Six small wheels press the lower run of a tracked robot's belts to the ground; I need their design. Take the belt's middle plane as datum.

A 6201 bearing (12 × 32 × 10) sits centred on it. The axle's end cap has an 18 mm spigot up to 7.5 mm outboard, then a 28 mm flange up to 10 mm. The belt's teeth pass 38 mm below the axle and have a groove 13 mm wide along their middle. Guide lugs stand on both sides, 23.3 mm apart at the tread. Neighbouring wheels are 84 mm away.

On a sill, half the loaded robot may rest on one wheel: 0.63 kN. Expect grit, salt water and -20 to +50 °C. The gas around it may be explosive, so the wheel must not hold a charge. Yearly need: 72.

Antistatic acetal needs no coating against salt and drains charge. A mould would not pay for 72 a year, so the wheel is turned from bar.

The axle height gives a diameter of 76 mm. A width of 20 mm leaves about 1.6 mm to the lugs on each side and still bears on the teeth beside their groove. The outer corners have 1.5 mm chamfers.

Heat is the awkward part. The bearing's seat is 0.09 mm tight, but acetal grows away from a steel ring by about 0.003 mm per degree, so the grip is gone after some 30 degrees. A lip 2 mm thick with a 24 mm bore therefore runs between the bearing and the cap's 28 mm flange, 0.5 mm clear of the flange. Even when loose, the wheel cannot come off. A 29 mm recess gives the flange room.

CAD program (CadQuery, mm):

```python
"""Road wheel. z runs outboard along the axle from the robot's middle, and the belt's middle plane lies at z = GAUGE."""

import cadquery as cq

BEARINGS = {"6001": (12, 28, 8), "6002": (15, 32, 9), "6004": (20, 42, 12), "6006": (30, 55, 13), "6201": (12, 32, 10), "6803": (17, 26, 5), "6903": (17, 30, 7),
            "6905": (25, 42, 9), "7003": (17, 35, 10), "71900": (10, 22, 6), "32006": (30, 55, 17)}  # bore, outside, width
GAUGE = 232
WHEEL_WIDE = 20
ROAD_R = 38


def bearing_seat(number, tight):
    return BEARINGS[number][1] - tight


ROAD_BEARING = GAUGE - BEARINGS["6201"][2] / 2, GAUGE + BEARINGS["6201"][2] / 2
INBOARD, OUTBOARD = GAUGE - WHEEL_WIDE / 2, GAUGE + WHEEL_WIDE / 2
LIP_WIDE = 2

# its lip runs between the bearing and the cap, so that it stays on when warmth loosens its seat
roller = (
    cq.Workplane("XY", origin=(0, 0, INBOARD))
    .circle(ROAD_R)
    .circle(24 / 2)
    .extrude(WHEEL_WIDE)
    # this wheel's acetal bearing seat is 0.09 tight
    .faces("<Z").workplane(origin=(0, 0, INBOARD))
    .hole(bearing_seat("6201", 0.09), ROAD_BEARING[1] - INBOARD)
    .faces(">Z").workplane(origin=(0, 0, OUTBOARD))
    .hole(29, OUTBOARD - ROAD_BEARING[1] - LIP_WIDE)
)

# Outer corners are chamfered.
roller = (
    roller
    .faces("<Z").edges().chamfer(1.5)
    .faces(">Z").edges(cq.selectors.RadiusNthSelector(-1)).chamfer(1.5)
    .faces(">Z").edges(cq.selectors.RadiusNthSelector(0)).chamfer(1)
    .edges(cq.selectors.RadiusNthSelector(0)).chamfer(LIP_WIDE / 3)
)

result = roller
```
